- Soft seat for one edge of a phone; a clamp has one on each of its two jaws.
- Datum: the jaw's flat face, at the centre of a raised rim. Sizes in mm.
- The rim is 38 x 11 with 3 mm corners and 5.4 high. Over its last 1.4 a flange stands out 0.8 round each end.
- The jaw's face runs 22.3 to each side and 8.4 forward, and its front corners are rounded to 6 mm. Rails stand 8.1 behind the datum, and the phone's back rests on them.
- With the clamp empty the two jaw faces are 70.4 apart. A phone 55 wide must still be gripped.
- Phones are up to 11 thick and 400 g. The jaws press with 7 to 21 N.
- The phone must not slide out forward, nor be scratched.
- Pushed on by hand; sweat and sunlight.
- 400,000 a year.

Compression-moulded silicone is soft on the phone and grips it. At a friction coefficient of about 0.5, two pads at 7 N hold 7 N, against a phone of 3.9 N.

The seat is 8.2 mm above the jaw's face, so an empty clamp closes to 70.4 - 16.4 = 54 mm and still presses on a 55 mm phone. A front lip 2.5 mm wide and 0.6 mm high keeps the phone from sliding out, and leaves 12.6 mm between lip and rails.

The pocket is 1.6 mm shorter and 0.8 mm narrower than the rim, so the pad sits stretched. A groove 1.4 mm high snaps over the flanges, which keeps a sideways pull from peeling it off. Between rim and phone remain 2.8 mm of rubber. The ends are rounded to 4 mm.

The part in FreeCAD (millimetres):

```python
"""Jaw pad."""

import FreeCAD as App
import Part
from FreeCAD import Vector

PLATE_R = 6
PAD_W, PAD_H, PAD_END_R = 44.4, 8.8, 4
PAD_D = 16
PAD_LIP = 2.5
PAD_SEAT = 0.6
RIM_W = 38
RIM_D = 11
RIM_H = 5.4
PAD_STRETCH = (1.6, 0.8)
RIM_LIP = 0.8
RIM_LIP_T = 1.4


def centred_box(w, d, h, z=0):
    return Part.makeBox(w, d, h, Vector(-w / 2, -d / 2, z))


def edges_along(shape, axis):
    return [e for e in shape.Edges if e.tangentAt(e.FirstParameter).cross(axis).Length < 1e-6]


X, Y, Z = Vector(1, 0, 0), Vector(0, 1, 0), Vector(0, 0, 1)

lip = PAD_LIP - PAD_D / 2
pad = centred_box(PAD_W, PAD_D, PAD_H)
pad = pad.makeFillet(PLATE_R - 0.5, [e for e in edges_along(pad, Z) if e.CenterOfMass.y < 0])
pad = pad.makeFillet(1, [e for e in edges_along(pad, Z) if e.CenterOfMass.y > PAD_D / 2 - 0.01])

front = centred_box(PAD_W + 0.2, 2 * PAD_D, PAD_H)
front = front.makeFillet(PAD_END_R, [e for e in edges_along(front, Y) if e.CenterOfMass.z > PAD_H / 2])
pad = pad.common(front)

# seat for the phone's edge, behind a lip
profile = [(lip - 0.5, PAD_H + 0.3), (lip + 1, PAD_H - PAD_SEAT), (PAD_D, PAD_H - PAD_SEAT), (PAD_D, PAD_H + 0.3)]
points = [Vector(-PAD_W, y, z) for y, z in profile]
seat = Part.Face(Part.makePolygon(points + points[:1])).extrude(X * (2 * PAD_W))
pad = pad.cut(seat)

for grow, depth in ((0, RIM_H), (RIM_LIP, RIM_LIP_T)):  # pocket and groove, under the sizes of rim and flange
    pocket = centred_box(
        RIM_W - PAD_STRETCH[0] + 2 * grow,
        RIM_D - PAD_STRETCH[1] + 2 * grow,
        depth,
        RIM_H - depth,
    )
    pocket = pocket.makeFillet(2.5 + grow, edges_along(pocket, Z))
    pad = pad.cut(pocket)

result = pad
Part.show(result)
```
